A brush head floats up and down under a fixed bracket, partly carried by a spring. A long M10 screw ties the spring's upper end to an arm on the head, and this part keeps its distance.

- It stands on the arm and is clamped by the screw, with up to 15 kN.
- On its other end stands a stop sleeve, 22 mm outside and 11 mm inside.
- Between them the screw passes an 18 mm hole in the bracket's 8 mm shelf.
- With the stop sleeve resting on the shelf, the arm must be 60 mm below the shelf. That distance is the head's travel.
- The part moves through the hole and should not rub.
- Spray water and dust; 100 a year.

The length does the work: 60 mm of travel plus the 8 mm shelf makes 68 mm. Cut shorter, it would take the same amount from the float.

A sawn length of S235 tube, 16 x 2.5 mm, is enough, zinc plated against the spray. Its 11 mm bore passes the M10 screw. Its outside leaves 1 mm all round in the 18 mm hole, and the stop sleeve above still overlaps the hole's rim.

The wall has 106 mm2, so 15 kN of clamping gives 141 MPa. Square ends are all that the saw has to deliver.

The part in CadQuery (millimetres):

```python
"""Rod sleeve."""

import cadquery as cq

FLOAT = 60
SHELF_T = 8
ROD_SLEEVE = (16, 2.5)


def pipe_length(d, wall, length):
    return cq.Workplane("XY").circle(d / 2).circle(d / 2 - wall).extrude(length)


result = pipe_length(*ROD_SLEEVE, FLOAT + SHELF_T)
```
